This is the upper deck of a hexacopter's hub, 2,000 a year; positions run from the hub's centre, with the tail toward +y. Six arm clamps, every 60° from +x, each bolt to it with four M3 bolts, 26 mm apart radially and 31 mm across, centred at radius 101 mm; each root pushes or pulls about 200 N in the deck's plane. At radius 100 mm a 5.7 mm screw head stands 2 mm above each clamp.

On top lie two packs, 66 x 200 mm and 1.06 kg each, with middles at x = ±52, held by 20 mm straps at y = ±29. Two live power sockets, 21 x 10.5 mm, sit at x = ±20.5, y = 106 on M2.5 screws 28 mm apart, and must come free without unsoldering. Camera-mount tabs of 4 x 12 mm enter at x = ±11.8, y = -106.5. At the tail an antenna stands on a bracket, which the sockets' inner screws hold under the deck; its 6.35 mm barrel leans back 30° and passes the deck at about y = 123. A key at (-15.4, 7.4) and a USB lead behind it need access from above.

The deck carries in-plane force and holds live sockets, so I rout it from 2 mm phenolic laminate, which doesn't conduct and needs no mould. Across the outer bolt holes, 200 N on 2 x 39 mm is about 2.6 MPa.

The sockets sit in notches open to the tail. They slide out with their leads on, so no cable ties the deck down. A shallower notch between them clears the antenna.

Each clamp's screw head stands in a triangular window, which also shows whether the screw is fitted. The strap slots are 3 x 23 mm and lie just inside the packs' sides, so the webbing pulls down and in. The camera tabs get 0.1 mm of play, and corner reliefs let a round cutter leave square seats.

A 36 x 26 mm hatch reaches the key, and the opening behind it admits the USB plug. More windows, under the packs and along the middle, save mass. Their corners have a 6 mm radius.

The model, in build123d:

```python
"""Top plate."""

import math
from functools import cache
from build123d import *

ARM_ANGLES = range(0, 360, 60)
M25_HOLE = 2.9
M3_HOLE = 3.4
PLATE_T = 2
WAIST = (103, 30)                   # where an arm's tab leaves the plate's side
NOSE_Y, NOSE_HALF = 123, 27         # nose and tail edge
PLATE_CORNER, ROUTER_R = 2, 1.1
STRAP_Y, STRAP_SLOT = 29, (3, 23)   # for 20 mm webbing
LOCK_WINDOW = 3.3                   # inner radius of the triangle over each lock screw
HATCH, WINDOW_CORNER_R = (36, 26), 6                # over the flight controller's boot key
DECK_VENT, DECK_VENT_Y = (24, 28), (-42, 42, 77)    # the middle one admits the USB plug
DECK_WINDOW = (34, 30)                              # under each pack
ANTENNA_NOTCH = 7
MORTISE_PLAY = 0.1
ROOT_R = 101                        # from the middle of the hub to the middle of the bolt pattern
ROOT_OUT = 18
ROOT_W = 39
ROOT_BOLTS = (26, 31)               # spacing of each clamp's bolts, radially and across
LOCK_X = -1
PACK_W = 66
PACK_X = 52
PACK_EDGE = 5
CAMERA_W = 19
CHEEK_T = 4
CAMERA_WASHER_T = 0.3
CHEEK_X = CAMERA_W / 2 + CAMERA_WASHER_T
TAB_Y = -106.5
TAB_L = 12
SOCKET_X = 20.5
SOCKET_Y = 106
SOCKET_SCREWS = 28
XT90_BODY = (21, 10.5)
SIDES = (1, -1)


def polar(radius, angle):
    return radius * math.cos(math.radians(angle)), radius * math.sin(math.radians(angle))


def grid(dx, dy):
    return [(i * dx / 2, j * dy / 2) for i in (-1, 1) for j in (-1, 1)]


def at(place, *point):
    """Where a point given in that place lies."""
    return (place * Pos(*point)).position


def round_arms(*points):
    """Points given from the middle of a root clamp, for all six arms."""
    return [tuple(at(Rot(0, 0, a), ROOT_R + x, y, 0))[:2] for a in ARM_ANGLES for x, y in points]


SOCKET_HOLES = [(s * SOCKET_X + e * SOCKET_SCREWS / 2, SOCKET_Y) for s in (1, -1) for e in (-1, 1)]


def rounded(points, radius):
    with BuildSketch() as shape:
        add(Face(Wire.make_polygon(points)))
        fillet(shape.vertices(), radius)
    return shape.sketch


def plate_outline():
    tab, corners = (ROOT_R + ROOT_OUT, ROOT_W / 2), []
    for a in ARM_ANGLES:
        for u, v in ((WAIST[0], -WAIST[1]), (tab[0], -tab[1]), tab, WAIST):
            x, y, _ = at(Rot(0, 0, a), u, v, 0)
            corners.append((math.copysign(NOSE_HALF, x), math.copysign(NOSE_Y, y)) if abs(x) < NOSE_HALF + 5 else (x, y))
    return rounded(corners, PLATE_CORNER)


def plate_blank(bolt_hole):
    """The outline, with the mortises for the camera mount's tabs and the clamps' bolt holes."""
    wide, long = CHEEK_T + MORTISE_PLAY, TAB_L + MORTISE_PLAY
    with BuildSketch() as blank:
        add(plate_outline())
        with Locations([(s * (CHEEK_X + CHEEK_T / 2), TAB_Y) for s in (-1, 1)]):
            Rectangle(wide, long, mode=Mode.SUBTRACT)
            with GridLocations(wide - ROUTER_R * 1.4, long - ROUTER_R * 1.4, 2, 2):      # corner reliefs
                Circle(ROUTER_R, mode=Mode.SUBTRACT)
        with Locations(round_arms(*grid(*ROOT_BOLTS))):
            Circle(bolt_hole / 2, mode=Mode.SUBTRACT)
    return blank.sketch


@cache
def make_top_plate():
    triangle = rounded([polar(2 * LOCK_WINDOW, a) for a in (0, 120, 240)], ROUTER_R)
    with BuildPart() as plate:
        with BuildSketch() as deck:
            add(plate_blank(M3_HOLE))
            with PolarLocations(ROOT_R + LOCK_X, len(ARM_ANGLES)):
                add(triangle, mode=Mode.SUBTRACT)
            with Locations((PACK_X, 0), (-PACK_X, 0)), GridLocations(PACK_W - 2 * PACK_EDGE + STRAP_SLOT[0], 2 * STRAP_Y, 2, 2):
                SlotOverall(*STRAP_SLOT[::-1], rotation=90, mode=Mode.SUBTRACT)
            RectangleRounded(*HATCH, WINDOW_CORNER_R, mode=Mode.SUBTRACT)
            with Locations([(0, y) for y in DECK_VENT_Y]):
                RectangleRounded(*DECK_VENT, WINDOW_CORNER_R, mode=Mode.SUBTRACT)
            with GridLocations(2 * PACK_X, 0, 2, 1):
                RectangleRounded(*DECK_WINDOW, WINDOW_CORNER_R, mode=Mode.SUBTRACT)
            # the power sockets slide into notches from the tail, so that no lead ties the deck down
            with Locations([(s * SOCKET_X, SOCKET_Y - XT90_BODY[1] / 2 - 0.2) for s in SIDES]):
                RectangleRounded(XT90_BODY[0] + 0.4, 3 * XT90_BODY[1], 2, align=(Align.CENTER, Align.MIN), mode=Mode.SUBTRACT)
            with Locations((0, NOSE_Y)):
                Rectangle(2 * SOCKET_X, 2 * ANTENNA_NOTCH, mode=Mode.SUBTRACT)
            fillet([v for v in deck.vertices() if v.Y > SOCKET_Y + XT90_BODY[1] / 2 and abs(v.X) < SOCKET_X + XT90_BODY[0] / 2 + 1], PLATE_CORNER)
            with Locations(SOCKET_HOLES):
                Circle(M25_HOLE / 2, mode=Mode.SUBTRACT)
        extrude(amount=PLATE_T)
    return plate.part


result = make_top_plate()
```
